Between the inner rings of two large taper roller bearings on a manipulator's spindle, a distance of nominally 422.1 mm must be held. Two equal rings, end to end, fill it, and their length sets the bearings' play. They slide over a bearing seat of 447.72 mm to reach a shank of 447.3 mm, and turn with it inside a housing bored 602 mm. The bearings are clamped against them with 1,440 kN. Oil surrounds them. Six rings a year.

What counts here is length, squareness and stiffness under the clamp. Each ring is turned from heavy S355 tube, 488 mm outside, 448 mm inside and nominally 211 mm long. One ring of the full length would be too long for us to bore, which is why there are two.

The bore passes the bearing seat with 0.28 mm to spare. Less the 1 mm chamfers, the end faces have about 26,500 mm² and bear 54 MPa, so ordinary structural steel will do.

The pair is faced to the length measured for its own bearings. Under the clamp it shortens by 49 / 210,000 × 422 = 0.1 mm, which has to be allowed for when the play is set.

The model, in OpenSCAD:

```openscad
// Cone spacer.

$fn = 360;

HEAVY = 38.1;
YOKE_X = -225;
YOKE_T = 150;
CASE_X = 415;
CASE_BACK = CASE_X + HEAVY;
REAR_SEAT = 110;
FRONT_CUP_X = YOKE_X + YOKE_T;
REAR_CUP_X = CASE_BACK - REAR_SEAT;
CONE_SET = 2;              // a cone stands so far back from its cup's face
CONE_SPACER = [488, 448];  // outside and bore of the rings between the cones
CONE_SPACER_L = (REAR_CUP_X - FRONT_CUP_X) / 2 + CONE_SET;

// A turned ring standing on z = 0; the corners are chamfered.
module ring(outside, bore, length, edge = 1) {
    ro = outside / 2;
    ri = bore / 2;
    rotate_extrude()
        polygon([
            [ri + edge, 0],
            [ro - edge, 0],
            [ro, edge],
            [ro, length - edge],
            [ro - edge, length],
            [ri + edge, length],
            [ri, length - edge],
            [ri, edge]
        ]);
}

ring(CONE_SPACER[0], CONE_SPACER[1], CONE_SPACER_L);
```
